In a folding robot arm the elbow servo turns the forearm through a fork. This part is the fork's lower side, from the servo's output to the forearm's cross block. Origin on the servo's axis, x toward the forearm.

- Output flange: 44 mm across, with an 11.96 mm pilot 3 mm long, six M3 threads 7 deep on a 36 mm circle (the first at 30 degrees), and a 2.96 mm pin, 4 mm long, at x 18.
- Cross block: from x 82 to 92, 44 wide. It reaches 1 mm past the flange's face, and has M4 threads at x 87, y ±15.
- This joint sets the forearm's angle and position; the fork's other side follows its bearing.
- Torque: 12 N m peak. A hand caught under the arm adds 110 N upward, 250 mm from the axis.
- Outdoors; three wanted a year.

Position matters most here, so I mill the plate from 6061 and anodise it black. A laser-cut sheet would have neither the fitted bore nor the step.

A 12 mm bore centres it on the pilot, and a reamed 3 mm hole on the pin fixes its angle. Six M3 screws carry the torque.

At the far end a step 1 mm deep takes the cross block. Its wall has only 0.05 mm of room, so the step sets the block's distance and angle. Sideways the two 4.5 mm screw holes leave 0.25 mm of play either way.

The plate is 6 mm thick. If it alone carried the 110 N, which acts 228 mm beyond the flange's edge, the bending at that edge would be 25 N m, or about 82 MPa across the 51 mm there. The step is worse: it lies 168 mm from the force, and there 18.5 N m on a section 44 mm wide and 5 thick would make about 101 MPa. That is still under half of 6061-T6's yield, which leaves room for knocks. M3 x 12 screws reach 6 mm into the flange's threads.

The outline is a round of radius 27 about the axis, tapering to the block's 44 mm, so nothing sweeps wider than it must.

CAD program (build123d, mm):

```python
"""Elbow horn plate."""

import math
from build123d import *

RIGHT, LEFT = -1, 1
SIDES = (RIGHT, LEFT)
Z = Vector(0, 0, 1)
CLEAR = {2.5: 2.9, 3: 3.4, 4: 4.5, 5: 5.5, 6: 6.6, 8: 9}  # ISO 273 medium
LEAD_IN = 0.5
FLANGE_PCD = 36
FLANGE_PILOT_D = 12
FLANGE_PIN_D = 3
FORK_R = 27
HORN_PLATE_T = 6
WEB_T = 10
REBATE = 1
HORN_ROOM = 0.05
ELBOW_REACH = 82
ELBOW_WEB_W = 44
WEB_SCREW_INSET = 7


def seated(at, z=Z, x=None):
    """A place whose z axis points along z."""
    return Plane(origin=at, z_dir=z, x_dir=x).location


def circle_of(pcd, count, start=0):
    return [(round(pcd / 2 * math.cos(a), 4), round(pcd / 2 * math.sin(a), 4)) for a in (math.radians(start + k * 360 / count) for k in range(count))]


def span(x0, x1, y0, y1, z0, z1, mode=Mode.ADD):
    """A box between two corners."""
    with Locations(((x0 + x1) / 2, (y0 + y1) / 2, (z0 + z1) / 2)):
        Box(abs(x1 - x0), abs(y1 - y0), abs(z1 - z0), mode=mode)


def rod(at, along, d, length, mode=Mode.ADD):
    with Locations(seated(at, along)):
        Cylinder(d / 2, length, align=(Align.CENTER, Align.CENTER, Align.MIN), mode=mode)


def hole(at, along, d, depth):
    rod(at, along, d, depth, Mode.SUBTRACT)


def seat(at, along, d, depth):
    """A fitting bore with its lead-in."""
    hole(at, along, d, depth)
    with Locations(seated(at, along)):
        Cone(d / 2 + LEAD_IN, d / 2, LEAD_IN, align=(Align.CENTER, Align.CENTER, Align.MIN), mode=Mode.SUBTRACT)


def pierce(points, d):
    """Round holes in the sketch that is being drawn."""
    with Locations(*points):
        Circle(d / 2, mode=Mode.SUBTRACT)


def web_screws(width):
    return [s * (width / 2 - WEB_SCREW_INSET) for s in SIDES]


def fork_plate(radius, reach, web_t, width, thickness, screw, room):
    """The blank of a fork's plate, rebated on its inner (upper) face for the web."""
    end = reach + web_t
    with BuildPart() as plate:
        with BuildSketch() as plan:
            Circle(radius)
            Polygon((0, -radius), (reach - 6, -width / 2), (end, -width / 2), (end, width / 2), (reach - 6, width / 2), (0, radius), align=None)
            fillet(plan.vertices().group_by(Axis.X)[-1], 1.5)
            pierce([(reach + web_t / 2, y) for y in web_screws(width)], CLEAR[screw])
        extrude(amount=thickness)
        span(reach - room, end, -width, width, thickness - REBATE, thickness, Mode.SUBTRACT)
    return plate.part


reach = ELBOW_REACH
width = ELBOW_WEB_W

with BuildPart() as plate:
    add(fork_plate(FORK_R, reach, WEB_T, width, HORN_PLATE_T, 4, HORN_ROOM))
    seat((0, 0, HORN_PLATE_T), -Z, FLANGE_PILOT_D, HORN_PLATE_T)
    hole((FLANGE_PCD / 2, 0), Z, FLANGE_PIN_D, HORN_PLATE_T)
    for at in circle_of(FLANGE_PCD, 6, 30):
        hole(at, Z, CLEAR[3], HORN_PLATE_T)

result = plate.part
```
